One part, two jobs: it holds the front of a floor robot's suction fan without passing on vibration, and it seals the fan to a dust bin that slides past sideways.

All distances run from the fan's inlet face toward the bin. The fan has a spigot of 29 mm diameter, 4 mm long. A wall stands from 3.2 to 5.7 mm and has a 35 mm hole round the spigot; the hole is split across its middle and closes from above. The bin's flat side is at 6.2 mm when the bin is home, with a 23 mm opening on the fan's axis.

The fan weighs 160 g, runs at 38,000 rpm and draws 5,000 Pa. A second mount holds its rear. The bin goes in and out every few days, and the air carries fine dust. Make provision for 60,000 a year.

Holding softly and wiping a moving face both call for rubber. I press this ring from EPDM, which ages slowly in warm air.

The bore is 28.4 mm, so the ring stretches over the 29 mm spigot and grips it without glue. Its seat is 35.3 mm across and is squeezed lightly as the two halves of the 35 mm hole close on it. About 3 mm of rubber then separates fan and wall all round. A flange 3 mm thick and 38.9 mm across lies between the fan's face and the wall, and takes axial knocks.

Toward the bin the ring ends in a thin cone that narrows inward. Free, it reaches 7.1 mm, so the bin bends it by 0.9 mm. Its tip, 24 to 26 mm across, lands outside the 23 mm opening. The slant leads the bin's edge over the half of the lip that it meets first. The far half it meets from inside, where the free tip stands 0.3 to 0.9 mm in its way and may be folded outward; on the way out the rim of the opening can do the same. So the bin's leading edge needs a lead-in 1 mm deep and 2 mm long, and so does the half of the opening's rim nearest that edge. There it is built inward from the 23 mm circle, so that the lip keeps its face to land on; this costs the opening about 46 of its 415 mm2. A sample ring must then be tried with the bin going in and out, clean and dusty, before the production mould is made.

Suction works against this lip: on about 206 mm2, 5,000 Pa lifts with 1 N. Only the preload seals, so leakage must be tested at full suction.

The part in build123d (millimetres):

```python
"""Fan seal. Sits on the fan's inlet, in the wall beside the bin; its thin cone wipes the bin. The fan's inlet face is z = 0, and the bin lies toward -z."""

from build123d import *

FAN_INLET_D = 29.0
RUBBER = 3.0


def turned(profile, arc=360, start=0, at=(0, 0), on=Plane.XY):
    """A profile of (radius, height) points, revolved."""
    section = Face(Wire.make_polygon([(r, 0, z) for r, z in profile]))
    return on.location * Pos(*at) * Solid.revolve(section, arc, Axis.Z).rotate(Axis.Z, start)


r, seat = FAN_INLET_D / 2 - 0.3, FAN_INLET_D / 2 + RUBBER + 0.15
with BuildPart() as seal:
    add(turned([(r, 0), (seat + 1.8, 0), (seat + 1.8, -3), (seat, -3), (seat, -4.8), (r + 1.2, -4.8), (r - 1.1, -7.1), (r - 2, -6.5), (r, -4.2)]))

result = seal.part
```
